- The link between shoulder and elbow of a 20 kg robot; 1,500 a year.
- Datum: shoulder axis and the shoulder reducer's output face; outward is away from the reducer.
- Shoulder output: 160 mm across, nine M12 threads on a 116 mm circle, in three equally spaced groups of three, 26° apart within a group. Its 184 mm case ends 10 mm inward.
- Elbow axis: parallel, 770 mm up. Its output face lies 10 mm inward, 130 mm across, nine M10 on a 92 mm circle. Its 180 mm case ends 18 mm inward.
- Peak torques: 3,060 N m at the shoulder, 1,300 at the elbow.
- The turret's wall lies 30 mm inward.
- It holds two replaceable stop pins pointing inward: 25 mm, 63 behind and 136 up, 1,120 N m; and 20 mm, 33 ahead and 655 up, 570 N m. They are driven out from outside.
- Outer side: hose clamps at 250 and 606 mm up, a cable cover between, all in one plane up to 65 mm outward. Their screws stand 39 mm either side of the centre line.
- Both output faces are open to grease inside an O-ring, 80 mm in bore at the shoulder and 68 at the elbow. The hubs close them, each with an M8 outlet on its axis that is plugged from outside.
- An M5 earth screw sits under the cable cover.

The arm is itself a load on the shoulder, so it is a hollow A356 sand casting. It is 70 mm thick with 11 mm walls, 240 mm wide at the shoulder, about 144 at the waist and 186 at the elbow. As a plain box the waist has a section modulus of (70 × 144³ − 48 × 122³) / 12 / 72 = 141,000 mm³. That gives 22 MPa at 3,060 N m, and about 25 with the rounded corners.

The core is held through two 37 mm holes in the inner face, which stay open. Both hubs are bored in one set-up, so the axes come out parallel.

Friction carries the joints. At a coefficient of 0.15 the shoulder needs 3,060 / (9 × 0.058 × 0.15) = 39 kN from each M12, well within class 12.9. Washers spread it on the aluminium.

The pins slide into 60 mm deep sockets with a screw hole behind, through which a drift reaches them. Two raised pads on the outer face are milled together for clamps and cover.

The model, in build123d:

```python
"""Upper arm.

x points forward, y outward and z up. The origin lies on the shoulder axis, 138 mm inward of the shoulder reducer's output face.
J2 is the shoulder and J3 the elbow.
An outline is a list of circles (u, v, radius), anticlockwise, joined by their tangents; a negative radius is a hollow.
"""

import math
from functools import cache
from typing import NamedTuple
from build123d import *

class Screws(NamedTuple):
    """A pattern of cap screws. points lie on the tapped face, and way points from there to the heads."""

    points: list
    way: tuple
    d: int
    length: int
    grip: float
    sink: float = 0  # height of the counterbore or spot face over the head's seat
    through: float = 0  # depth drilled where the hole breaks through
    washer: tuple = (0, 0, 0)  # bore, outside, thickness
    fine: float = 0  # the pitch, where it isn't the coarse one
    step: float = 1  # the depths of the tapped hole are rounded up to this

    @property
    def pitch(self):
        return self.fine or PITCH[self.d]

    @property
    def head(self):
        return self.grip + self.washer[2]

    @property
    def counterbore(self):
        return max(COUNTERBORE[self.d], self.washer[1] + 1)

    @property
    def thread(self):
        return self.step * math.ceil((self.length - self.head + 2 * self.pitch) / self.step)

    @property
    def drilled(self):
        return max(self.through, self.step * math.ceil((self.thread + 2.5 * self.pitch) / self.step))


class Dowels(NamedTuple):
    """Holes for the gauge that sets a joint to zero; points lie on the surface, and length is the depth."""

    points: list
    way: tuple
    d: int
    length: int
    slot: float = 0  # not used here


class Bore(NamedTuple):
    """A stepped bore in a casting: from mouth inward, each step is (diameter, where it ends, whether it is a seat with a lead-in)."""

    axis: str
    centre: tuple
    mouth: float
    steps: list


class Reducer(NamedTuple):
    """A cycloidal reducer: the case's seat at z = 0, the output face toward +z."""

    case: list
    carrier: int
    back: int
    face: int
    input_d: int
    crank_circle: int


def polar(radius, angle, centre=(0, 0)):
    return centre[0] + radius * math.cos(math.radians(angle)), centre[1] + radius * math.sin(math.radians(angle))


def ring(circle, angles, centre=(0, 0)):
    return [polar(circle / 2, a, centre) for a in angles]


def evenly(count, first=0):
    return [first + 360 * k / count for k in range(count)]


def in_threes(spread, first):
    return [a + k * spread for a in evenly(3, first) for k in (-1, 0, 1)]


def on(axis, level, spots):
    return [{"x": (level, u, v), "y": (u, level, v), "z": (u, v, level)}[axis] for u, v in spots]


def disc(d, centre=(0, 0)):
    return [(*centre, d / 2)]


def oblong(u0, u1, v0, v1, r):
    return [(u1 - r, v0 + r, r), (u1 - r, v1 - r, r), (u0 + r, v1 - r, r), (u0 + r, v0 + r, r)]


def about(centre, wide, high, r):
    return oblong(centre[0] - wide / 2, centre[0] + wide / 2, centre[1] - high / 2, centre[1] + high / 2, r)


def draft_over(rise):
    """What the draft takes off each side of a casting, so far from its root."""
    return rise * math.tan(math.radians(DRAFT))


def bearing_of(a, b):
    return math.degrees(math.atan2(b[1] - a[1], b[0] - a[0]))


X, Y, Z, BACK, RIGHT, DOWN = (1, 0, 0), (0, 1, 0), (0, 0, 1), (-1, 0, 0), (0, -1, 0), (0, 0, -1)
SHOULDER = (150, 525)  # J2: ahead of J1, above the floor
UPPER_ARM = 770
ELBOW_RISE = 100
FOREARM = 740
PITCH = {3: 0.5, 4: 0.7, 5: 0.8, 6: 1, 8: 1.25, 10: 1.5, 12: 1.75, 16: 2}
CLEARANCE = {3: 3.4, 4: 4.5, 5: 5.5, 6: 6.6, 8: 9, 10: 11, 12: 13.5, 16: 18}
COUNTERBORE = {3: 6.5, 4: 8, 5: 10, 6: 11, 8: 15, 10: 18, 12: 20, 16: 34}
DRAFT = 1.5
STOCK = 3
LEAD_IN = 0.5
DRILL_POINT = 140
EDGE_BREAK = 0.4  # on the machined edges of castings that a hand or a cable meets
J2_REDUCER = Reducer([(186, 0), (222, 20), (184, 50)], 160, -18, 60, 36, 100)
J3_REDUCER = Reducer([(146, 0), (180, 36)], 130, -16, 44, 28, 78)
J6_CASE = 88
PLAIN_WASHERS = {10: (10.5, 20, 2), 12: (13, 24, 2.5)}  # ISO 7089, 300 HV: they spread the preload on aluminium
BONDED_SEAL, LOCK_WASHER = (8.7, 14, 1), (5.3, 9, 1)
STOP_HOLE = 25
ELBOW_STOP_HOLE = 20
STOP_SOCKET = 60
STOP_FLOOR = 5
PANEL_FACE = -185
EARTH_AT = (-16, 65)
PANEL_LAND = 0.5
DECK = [(-10, -18, 176), (212, -32, 28), (218, 96, 22), (132, 158, -40), (0, 0, 158), (-160, 114, 24)]
J2_SEAT = 78
SHOULDER_RING = 128
ELBOW = (0, UPPER_ARM)
ARM = [(0, 0, 120), (874, 330, -800), (572, 585, -500), (*ELBOW, 93), (-572, 585, -500), (-874, 330, -800)]
ARM_ROOM = [(66, 128, 20), (874, 330, -811), (572, 585, -511), (50, 684, 20), (-50, 684, 20), (-572, 585, -511), (-874, 330, -811), (-66, 128, 20)]
ARM_IN, ARM_SPLIT, ARM_OUT, ARM_PAD, ARM_WALL, ARM_EDGE, HUB_FLOOR = 122, 156, 192, 195, 11, 20, 168
CORE_HOLES, CORE_HOLE = [(0, 265), (0, 565)], 38
CORE_MOUTH = CORE_HOLE - 2 * draft_over(ARM_SPLIT - 10 - ARM_IN)
HUB_RELIEF = (60, 7)  # grease room behind each carrier
HUB_POCKETS = [[(*polar(r, a + turn), 17) for r, turn in ((60, -27), (70, 0), (60, 27), (48, 0))] for a in evenly(3, 30)]
ELBOW_DISH, ARM_CLAMPS_AT, COVER_FROM, COVER_TO = 60, (250, 606), 278, 578
COVER_ROWS = (COVER_FROM + 28, COVER_TO - 28)
ARM_PADS = [oblong(-48, 48, ARM_CLAMPS_AT[0] - 26, COVER_ROWS[0] + 14, 6), oblong(-48, 48, COVER_ROWS[1] - 14, ARM_CLAMPS_AT[1] + 26, 6)]
SHOULDER_BORE = Bore("y", (0, 0), ARM_IN - 1, [(190, J2_SEAT + 53, False), (J2_REDUCER.carrier, J2_SEAT + J2_REDUCER.face, True)])
J2_STOP, J3_STOP = (150, 115), (120, 286)  # radius and angle of the pins about their axes
ARM_STOPS = [Bore("y", at, ARM_IN - 1, [(d + 5, ARM_IN + 1, False), (d, ARM_IN + 1 + STOP_SOCKET, True)])
    for at, d in ((polar(*J2_STOP), STOP_HOLE), (polar(*J3_STOP, ELBOW), ELBOW_STOP_HOLE))]
J3_SEAT = 84
ELBOW_BORE = Bore("y", ELBOW, ARM_IN - 1, [(140, ARM_IN + 1, False), (J3_REDUCER.carrier, J3_SEAT + J3_REDUCER.face, True)])
HAT_THICK = 2
HAT_SCREW = 39
CHEEK = [(0, 0, 94), (140, 32, 6), (140, 74, 6), (0, 96, 6)]
NECK = 116
NECK_START = 185
PLATE_THICK = 12
EARTH_SCREW = Screws(on("x", PANEL_FACE - PANEL_LAND, [EARTH_AT]), X, 5, 8, 1, washer=LOCK_WASHER)  # the earth screws go in dry
STOP_THREAD = Screws([(0, 0, 0)], DOWN, 8, 16, STOP_FLOOR)  # in a stop pin's frame
ARM_STOP_SCREWS = STOP_THREAD._replace(points=on("y", ARM_STOPS[0].steps[-1][1], [hole.centre for hole in ARM_STOPS]), way=Y, sink=5)
J2_CARRIER_SCREWS = Screws(on("y", J2_SEAT + J2_REDUCER.face, ring(116, in_threes(26, 30))), Y, 12, 45, 29, 8, washer=PLAIN_WASHERS[12])
J3_CARRIER_SCREWS = Screws(on("y", J3_SEAT + J3_REDUCER.face, ring(92, evenly(9, 30), ELBOW)), Y, 10, 60, 46, 19, washer=PLAIN_WASHERS[10])
ARM_CLAMP_SCREWS = Screws(on("y", ARM_PAD, [(side * HAT_SCREW, z) for z in ARM_CLAMPS_AT for side in (1, -1)]), Y, 6, 12, HAT_THICK, through=16)
CABLE_COVER_SCREWS = Screws(on("y", ARM_PAD, [(side * HAT_SCREW, z) for z in COVER_ROWS for side in (1, -1)]), Y, 6, 12, HAT_THICK, through=16)
ARM_EARTH_SCREW = EARTH_SCREW._replace(points=[(17.5, ARM_PAD, COVER_ROWS[0] + 7)], way=Y)  # under the cable cover
J2_OUTLET = Screws(on("y", ARM_OUT - 8, [(0, 0)]), Y, 8, 10, 0, 9, 48, BONDED_SEAL)
J3_OUTLET = Screws(on("y", HUB_FLOOR - 1, [ELBOW]), Y, 8, 10, 0, 3, 41, BONDED_SEAL)
HUB_HOLES, ARM_HOLE = Screws(on("y", ARM_OUT, ring(170, evenly(3, 90))), Y, 8, 12, 0), Screws([(52, ARM_IN, 185)], RIGHT, 8, ARM_WALL, 0)
ZERO_HOLES = {piece: [Dowels([at], way, 4, 5) for at, way in spots] for piece, spots in {
    "Base": [((0, 164.5, 214), Y)],
    "Turret": [((0, DECK[4][2], 303), Y), ((SHOULDER[0] + SHOULDER_RING, 90, SHOULDER[1]), X)],
    "Upper arm": [((ARM[0][2], 148, 0), X), ((-ARM[3][2], 148, UPPER_ARM), BACK)],
    "Elbow casing": [((-CHEEK[0][2], 45, 0), BACK)],
    "Gear cover": [((0, ELBOW_RISE - (NECK + 1) / 2, 22), RIGHT)],
    "Forearm": [((NECK_START + 8, 0, -NECK / 2), DOWN), ((FOREARM, 52, -56), DOWN)],
    "Wrist housing": [((0, 24, -47.5), DOWN)],
    "J6 motor plate": [((J6_CASE / 2 + 0.5, 0, PLATE_THICK / 2), X)],
    "Tool flange": [((32, 0, -6), X)],
}.items()}


def tangents(outline):
    """For each circle of an outline: where the line arrives, the arc's middle, where the line leaves, its radius and its sweep."""
    normals = []
    for a, b in zip(outline, outline[1:] + outline[:1]):
        normals.append(bearing_of(a, b) - math.degrees(math.acos((a[2] - b[2]) / math.dist(a[:2], b[:2]))))
    arcs = []
    for k, (u, v, r) in enumerate(outline):
        sweep = (normals[k] - normals[k - 1]) % 360 if r >= 0 else -((normals[k - 1] - normals[k]) % 360)
        arcs.append((*(polar(r, normals[k - 1] + sweep * f, (u, v)) for f in (0, 0.5, 1)), r, sweep))
    return arcs


def plane(axis, level):
    return {"x": Plane.YZ.offset(level), "y": Plane.XZ.offset(-level), "z": Plane.XY.offset(level)}[axis]


def along(axis):
    return Vector({"x": X, "y": Y, "z": Z}[axis])


def sketch(outline, axis="z", level=0):
    with BuildSketch(plane(axis, level)) as shape:
        if len(outline) == 1:
            with Locations(outline[0][:2]):
                Circle(outline[0][2])
        else:
            arcs = tangents(outline)
            with BuildLine():
                for k, (arrive, middle, leave, r, _) in enumerate(arcs):
                    Line(arcs[k - 1][2], arrive)
                    if r:
                        ThreePointArc(arrive, middle, leave)
            make_face()
    return shape.sketch


def prism(outline, axis, start, end, mode=Mode.ADD):
    extrude(sketch(outline, axis, start), end - start, dir=along(axis), mode=mode)


def pocket(outline, axis, start, end):
    prism(outline, axis, start, end, Mode.SUBTRACT)


def face_off(axis, level, way, outline=oblong(-900, 900, -900, 900, 0)):
    """Machines away the stock that stands beyond level."""
    pocket(outline, axis, level, level + way * 4 * STOCK)


def drafted(outline, axis, root, tip, edge=0):
    """A cast pad that narrows from root to tip, where its edge is rounded."""
    way = along(axis) * math.copysign(1, tip - root)
    with BuildPart() as pad:
        prism(outline, axis, root, tip)
        draft([f for f in pad.faces() if abs(f.normal_at().dot(way)) < 0.5], Plane(along(axis) * root, z_dir=way), DRAFT)
        if edge:
            fillet(edges_at(pad, axis, tip), edge)
    return pad.part


def edges_at(builder, axis, level):
    return [e for e in builder.edges() if all(abs((e @ t).dot(along(axis)) - level) < 1e-3 for t in (0, 0.3, 0.6))]


def break_outlines(builder, axis, *levels):
    """Breaks the edges round the faces at these levels."""
    chamfer([e for level in levels for e in edges_at(builder, axis, level) if not e.is_closed], EDGE_BREAK)


def break_round(d, points, way, boss=False):
    """Breaks the mouths of holes, or the rim of a boss, on a face that looks that way."""
    air, past = 2 if boss else -2, EDGE_BREAK + 0.5
    for at in points:
        spin([(d - air * past, 0.5), (d + air / 2, 0.5), (d + air / 2, -past)], pointing(at, way), Mode.SUBTRACT)


def countersunk(*patterns):
    """Breaks the mouths of tapped holes that stay open."""
    for s in patterns:
        break_round(s.d, s.points, s.way)


def spin(points, place=Location(), mode=Mode.ADD):
    """Revolves a closed run of (diameter, z) about the z axis of place."""
    with BuildSketch(Plane(place * Plane.XZ.location)) as half:
        Polygon(*[(d / 2, z) for d, z in points], align=None)
    revolve(half.sketch, Axis(place), mode=mode)


def pointing(point, way):
    return Plane(point, z_dir=way).location


def bore(*bores):
    for axis, centre, mouth, steps in bores:
        points, z = [(0, 0)], 0
        for d, end, seat in steps:
            points += [(d + 2 * LEAD_IN, z), (d, z + LEAD_IN)] if seat else [(d, z)]
            z = abs(end - mouth)
            points.append((d, z))
        spin([*points, (0, z)], pointing(on(axis, mouth, [centre])[0], along(axis) * (steps[0][1] - mouth)), Mode.SUBTRACT)


def holes(pattern, points, seat):
    """One revolved hole at each point of a pattern; seat is where the piece lies in the pattern's frame."""
    with BuildPart(mode=Mode.PRIVATE) as hole:
        spin(points)
    with Locations(*[seat.inverse() * pointing(p, pattern.way) for p in pattern.points]):
        add(hole.part, mode=Mode.SUBTRACT)


def drill_tip(d, point=DRILL_POINT):
    return d / 2 / math.tan(math.radians(point / 2))


def tapped(*patterns, seat=Location(), point=DRILL_POINT):
    for s in patterns:
        core = tap_drill(s)
        holes(s, [(0, 0), (s.d, 0), (s.d, -s.thread), (core, -s.thread), (core, -s.drilled), (0, -s.drilled - drill_tip(core, point))], seat)


def tap_drill(s):
    return round(s.d - s.pitch, 1)


def spot_faced(s, d, floor, height, seat=Location()):
    holes(s, [(0, floor), (d, floor), (d, floor + height), (0, floor + height)], seat)


def cleared(*patterns, seat=Location()):
    for s in patterns:
        spot_faced(s, CLEARANCE[s.d], -0.5, s.grip + 1, seat)
        if s.sink:
            spot_faced(s, s.counterbore, s.grip, s.sink, seat)


def grease_ports(*patterns):
    tapped(*patterns)
    for s in patterns:
        if s.sink:
            spot_faced(s, s.counterbore, 0, s.sink)


def zero_holes(piece):
    for hole in ZERO_HOLES[piece]:
        spot_faced(hole, hole.d, -hole.length, hole.length)


@cache
def upper_arm_room():
    with BuildPart() as room:
        for tip in (ARM_IN + ARM_WALL, ARM_OUT - ARM_WALL):
            add(drafted(ARM_ROOM, "y", ARM_SPLIT, tip, ARM_EDGE - ARM_WALL))
        for stop, side in zip(ARM_STOPS, (-1, 1)):
            pocket(about([u + 18 * side for u in stop.centre], 84, 84, 22), "y", ARM_IN, ARM_OUT)
        for at in CORE_HOLES:
            add(drafted(disc(CORE_HOLE, at), "y", ARM_SPLIT - 10, ARM_IN - 30))
    return room.part


@cache
def upper_arm_skin():
    with BuildPart() as skin:
        for tip in (ARM_IN, ARM_OUT):
            add(drafted(ARM, "y", ARM_SPLIT, tip, ARM_EDGE))
        for outline in ARM_PADS:
            add(drafted(outline, "y", ARM_OUT - 3, ARM_PAD + STOCK))
            fillet(skin.edges(Select.NEW), 2)
        for outline in (*HUB_POCKETS, disc(ELBOW_DISH, ELBOW)):
            add(drafted(outline, "y", ARM_OUT + 1, HUB_FLOOR, 4), mode=Mode.SUBTRACT)
            fillet(skin.edges(Select.NEW), 3)
        for d, floor, _ in SHOULDER_BORE.steps:
            add(drafted(disc(d - 2 * STOCK), "y", ARM_IN - 1, floor - STOCK, 3), mode=Mode.SUBTRACT)
        for hub in (SHOULDER_BORE, ELBOW_BORE):
            add(drafted(disc(HUB_RELIEF[0], hub.centre), "y", ARM_IN - 1, hub.steps[-1][1] + HUB_RELIEF[1], 3), mode=Mode.SUBTRACT)
    return skin.part


with BuildPart() as arm:
    add(upper_arm_skin())
    add(upper_arm_room(), mode=Mode.SUBTRACT)
    face_off("y", ARM_PAD, 1)
    break_outlines(arm, "y", ARM_PAD)
    sockets = (SHOULDER_BORE, ELBOW_BORE, *ARM_STOPS)
    bore(*sockets)
    cleared(J2_CARRIER_SCREWS, J3_CARRIER_SCREWS, ARM_STOP_SCREWS)
    for hole in sockets:
        break_round(hole.steps[0][0], on("y", ARM_IN, [hole.centre]), RIGHT)
    break_round(CORE_MOUTH, on("y", ARM_IN, CORE_HOLES), RIGHT)
    break_round(J3_CARRIER_SCREWS.counterbore, [(x, ARM_OUT, z) for x, _, z in J3_CARRIER_SCREWS.points], Y)
    tapped(ARM_CLAMP_SCREWS, CABLE_COVER_SCREWS, ARM_EARTH_SCREW, HUB_HOLES, ARM_HOLE)
    countersunk(HUB_HOLES, ARM_HOLE)
    grease_ports(J2_OUTLET, J3_OUTLET)
    break_round(J2_OUTLET.counterbore, [(0, ARM_OUT, 0)], Y)
    zero_holes("Upper arm")

result = arm.part
```
